- What it does: guides one side of a floor robot's push handle up and down.
- Datum: the lower seat, a 3 mm shelf with a 5.5 mm hole for an M5 screw from below.
- Upper support: a 12.2 mm hole in a 3 mm plate, 305 to 308 mm above the seat.
- A 100 mm slider travels 205 mm between them on two polymer bushes of 12.06 mm bore.
- With the slider at the bottom, a sprung 6 mm ball 34 mm above the seat must click home lightly. A polyurethane pad rubs on the rod from 58 to 269 mm above the seat.
- Load: 870 N sideways, 295 mm above the seat, when somebody pushes the raised handle.
- Damp air and detergent; no lubrication.
- Two per robot, 3,000 a year.

Polymer bushes and a rubbing pad need a smooth, rustproof surface. I take ground 12 mm bar in stainless 303, which also turns and taps easily. It is sawn to length, and only the ends and one groove are turned, so the running surface stays as bought.

The load acts 11.5 mm below the middle of the upper plate. It bends the rod with at most 870 × 11.5 = 10 N m, or about 60 MPa, so 12 mm is ample there.

The rod is 309 mm long: it passes through the upper plate and stands 1 mm proud. The foot has an M5 thread 12 mm deep and is pulled flat on its seat. Both ends have 0.5 mm chamfers to lead into hole and bushes.

The groove lies 34 mm above the foot and is 1.5 mm deep. It runs right round, so the rod can be fitted at any angle. Flanks at 30° to the axis let the ball climb out under a light pull.

The part in FreeCAD (millimetres):

```python
"""Handle rod."""

import math

import FreeCAD as App
import Part
from FreeCAD import Vector

TOWER_TOP = 505
PIVOT_Z = 488
HANDLE_TRAVEL = 205
ROD_D = 12
SLIDER_Z = (-86, 14)
DETENT_Z = -52
DETENT_DEPTH = 1.5
ROD_FOOT = PIVOT_Z + SLIDER_Z[0] - HANDLE_TRAVEL


def tan(degrees):
    return math.tan(math.radians(degrees))


def turned(profile):
    """A solid of revolution about z through (radius, z)."""
    points = [Vector(r, 0, z) for r, z in profile]
    face = Part.Face(Part.makePolygon(points + points[:1]))
    solid = face.revolve(Vector(0, 0, 0), Vector(0, 0, 1), 360)
    if solid.Volume < 0:
        solid.reverse()
    return solid


HANDLE_ROD_LENGTH = TOWER_TOP + 1 - ROD_FOOT


def handle_rod_profile():
    """The ball drops into the groove when the handle is stowed."""
    r, flank, z = ROD_D / 2, DETENT_DEPTH / tan(30), DETENT_Z - SLIDER_Z[0]
    return [(0, 0), (r - 0.5, 0), (r, 0.5), (r, z - flank), (r - DETENT_DEPTH, z), (r, z + flank), (r, HANDLE_ROD_LENGTH - 0.5), (r - 0.5, HANDLE_ROD_LENGTH), (0, HANDLE_ROD_LENGTH)]


def tapped(d, depth, drilled):
    """A blind tapped hole that goes down from z = 0, with the drill's point."""
    core = {3: 2.5, 4: 3.3, 5: 4.2, 6: 5, 10: 8.5}[d] / 2
    return turned([(0, 0), (0, -drilled - core * 0.6), (core, -drilled), (core, -depth), (d / 2, -depth), (d / 2, 0)])


rod = turned(handle_rod_profile())
hole = tapped(5, 12, 16)
hole.rotate(Vector(0, 0, 0), Vector(1, 0, 0), 180)

result = rod.cut(hole)
Part.show(result)
```
